- Shuts in the drive belts under the middle of a roller bed, so that nobody reaches them from below.
- Datum: the gearmotor's shaft axis and the belt-side face of its upright mounting plate.
- Two pulleys, 106 mm in diameter, run from 5 to 82 mm off that face; the belts rise to both sides.
- Beside the gearmotor the plate ends 44 mm above the axis.
- A cover shuts the belts in from above. The lower edges of its sides lie 27 mm above the axis, one 103 mm out from the face, the other 540 mm behind the plate.
- Four M8 bolt heads stand on the face, 46 mm to each side of the axis and 46 above and below it.
- The plate has two 5.5 mm holes, 260 mm to each side and 23 below the axis. Screws can be driven only from the motor's side.
- The opening to close is 600 mm long. Past its ends platforms shut the bed from below, but above them the belts are open to the side, under the cover's edge, as far as the bed's own floor, which begins 520 mm from the axis.
- The bed's side frame begins 181 mm out from the face.
- Room: 100 mm below the axis and 130 mm out from the face.
- Dusty hall; removed for belt changes. 20 a year.

A guard that carries no load can be thin: 2 mm galvanised sheet, laser-cut and folded to a U. It needs no paint. At 590 mm it fills the 600 mm opening and still drops out freely.

The floor lies 19 mm under the pulleys. The U is 102 mm wide, which leaves 18 mm beside the outer pulley. The outer side is 99 mm high and ends 25 mm above the shaft's axis, 2 mm under the cover's edge, where a hand would otherwise reach in.

The other side lies flat on the mounting plate and is only 66 mm high. A notch 130 mm wide and 50 deep clears the shaft and the lower bolt heads.

Since the screws come from the motor's side, the threads must be captive in the tray. Two 6.4 mm holes take M5 clinch nuts, so one person can remove it with one key.

This tray alone leaves the belts open to a hand from below on the motor's side. At the opening's ends they climb to 106 mm above the axis, 62 mm higher than the plate, and a hand that comes up beside the gearmotor reaches over it. So the bed's designer is asked for a second tray under the gearmotor: 590 mm long and 540 mm wide, from the plate to the cover's far edge, with its floor 90 mm below the axis. Its far side rises to 25 mm above the axis, with a notch for the motor's cable. It is screwed to the platforms' end skirts, within reach from below, and comes off first, since it covers this tray's screws.

The belts are open round the tray's ends too. Between its outer side and the bed's frame 79 mm are free; a hand that comes up there reaches round the end, and the belt runs only 25 mm further in. Round the second tray's ends an arm gets in as well, for the belts run only some 560 mm from its far side.

So the bed's designer is also asked for a fixed sheet past each end, bent to a U as seen from above. Its legs carry the outer sides of both trays on to 520 mm from the axis, where the bed's floor begins, and its middle shuts the full 654 mm between them. It stands on the platform and is 101 mm high, 2 mm short of the cover's edge. Where it crosses the bed's bearer it is cut to the bearer's shape and reaches down into the channel, so that no hand slips through there.

The bed must not run until both trays and both end sheets are on. The model below is the first tray; the other three are pieces of their own.

The part in build123d (millimetres):

```python
"""Belt tray. Its low side lies on the motor plate, and is notched for the shaft and the flange's bolts.

The origin lies on the plate's face, 74 below the shaft's axis; Y points away from the plate and Z up."""

from build123d import *

COVER_R = 4
TRAY_L = 590
TRAY_W = 102
TRAY_T = 2
TRAY_SIDES = (66, 99)
TRAY_NOTCH = (130, 50)
TRAY_SCREWS, CLINCH_D = ((-260, 51), (260, 51)), 6.4
Z = Vector(0, 0, 1)


def facing(y):
    """An upright plane at y that looks toward -Y; its axes are x and z."""
    return Plane.XZ.offset(-y)


def holes(plane, d, points, depth):
    """Round holes from a plane, against its normal, in the part being built."""
    with BuildSketch(plane) as circles:
        with Locations(*points):
            Circle(d / 2)
    extrude(circles.sketch, amount=-depth, mode=Mode.SUBTRACT)


def folded_section(plane, line, t, r):
    """Sheet of thickness t that lies left of a line with square corners, folded to the inside radius r."""
    points = [Vector(*p) for p in line]
    left = [Z.cross((b - a).normalized()) for a, b in zip(points, points[1:])]
    shifts = [left[0], *(a + b for a, b in zip(left, left[1:])), left[-1]]
    far = [p + shift * t for p, shift in zip(points, shifts)]
    with BuildSketch(plane) as section:
        with BuildLine():
            Polyline(*points, *far[::-1], close=True)
        make_face()
        for k in range(1, len(points) - 1):
            inside, outside = (far[k], points[k]) if left[k - 1].cross(left[k]).Z > 0 else (points[k], far[k])
            fillet(section.vertices().sort_by_distance(inside)[0], r)
            fillet(section.vertices().sort_by_distance(outside)[0], r + t)
    return section.sketch


def block(w, h, corner, z0, z1, plane=Plane.XY, at=(0, 0), mode=Mode.ADD):
    with BuildSketch(plane.offset(z0)) as face:
        with Locations(at):
            RectangleRounded(w, h, corner) if corner else Rectangle(w, h)
    extrude(face.sketch, amount=z1 - z0, mode=mode)


low, high = TRAY_SIDES
with BuildPart() as tray:
    extrude(folded_section(Plane.YZ, [(0, low), (0, 0), (TRAY_W, 0), (TRAY_W, high)], TRAY_T, COVER_R), amount=TRAY_L / 2, both=True)
    block(TRAY_NOTCH[0], 2 * TRAY_NOTCH[1], 6, -TRAY_T, 0, facing(0), (0, low), Mode.SUBTRACT)
    holes(facing(0), CLINCH_D, TRAY_SCREWS, TRAY_T)

result = tray.part
```
